- Job: closes the lower end of a gripper's air cylinder; 1,500 caps a year.
- Datum: the gripper's base face, heights upward.
- The aluminium body is bored 26 mm up to 3.3 mm, then narrows at 20° to 25 mm at 4.7 mm. The bore widens again from 6.9 mm, towards an air hole at 8.8 mm that must stay free.
- A 26 mm circlip carries the cap; its upper face is at 2.7 mm.
- The piston comes down to 8.0 mm. The bolt head on its centre, 7.6 mm across, reaches 5.8 mm. Neither may touch.
- Air at up to 0.7 MPa pushes the cap down with 344 N.
- Temperature is −10 to 60 °C, and for repairs the cap must come out, pushed by a little air from that hole.

A 344 N push on a 25 mm disc is a light load, so the cap can be plastic. I turn it from acetal rod, which needs no coat and doesn't scratch the bore when air pushes it out.

A 25.85 mm rim rests on the circlip. Above it a cone follows the bore's lead-in, and the body is 24.85 mm across. At 60 °C acetal outgrows the aluminium by about 0.09 mm, so the 0.15 mm of play is not used up.

The O-ring, 22 × 1.5, sits from 4.5 to 6.5 mm, below the widening. The cap is 4.8 mm high and ends at 7.5 mm, 0.5 mm under the piston. A 9 mm recess, 2.2 mm deep, takes the bolt head.

That leaves a 2.6 mm floor. Taken as a plain disc of that thickness, it sees 1.25 × 0.7 × 12.5² / 2.6² = 20 MPa, about a third of acetal's strength.

The model, in CadQuery:

```python
"""End cap, upright. Its lower face is at z = 0, which is 2.7 mm above the gripper's base face."""

import math
import cadquery as cq

LEAD_IN = 0.3  # chamfer on the cap's upper edge
SEAL_TAPER = 20  # lead-in that squeezes a seal, degrees to the axis
BORE = 25
CAP_SEAT_D = 26
CAP_GROOVE_D = 22.65
SEAL_GROOVE_W = 2
CAP_D, CAP_H = BORE - 0.15, 4.8
CAP_RIM_D, CAP_RIM_H = CAP_SEAT_D - 0.15, 0.6
CAP_GROOVE_Z = 1.8
CAP_RECESS_D, CAP_RECESS_H = 9, 2.2  # takes the head of the piston bolt


def taper(d, other_d, angle=SEAL_TAPER):
    """Length of the cone between two diameters."""
    return abs(d - other_d) / 2 / math.tan(math.radians(angle))


def ring_groove(inner_d, outer_d, z, width):
    return cq.Workplane("XY", origin=(0, 0, z)).circle(outer_d / 2).circle(inner_d / 2).extrude(width)


def turned(outline):
    """Revolves an outline of (diameter, z) points, closed along the axis."""
    points = [(0, outline[0][1]), *[(d / 2, z) for d, z in outline], (0, outline[-1][1])]
    return cq.Workplane("XZ").polyline(points).close().revolve(360, (0, 0), (0, 1))


CAP_OUTLINE = [(CAP_RIM_D, 0), (CAP_RIM_D, CAP_RIM_H), (CAP_D, CAP_RIM_H + taper(CAP_RIM_D, CAP_D)), (CAP_D, CAP_H - LEAD_IN), (CAP_D - 2 * LEAD_IN, CAP_H)]

cap = (
    turned(CAP_OUTLINE)
    .cut(ring_groove(CAP_GROOVE_D, CAP_SEAT_D, CAP_GROOVE_Z, SEAL_GROOVE_W))
    .faces(">Z")
    .workplane(origin=(0, 0, CAP_H))
    .hole(CAP_RECESS_D, CAP_RECESS_H)
)

result = cap
```
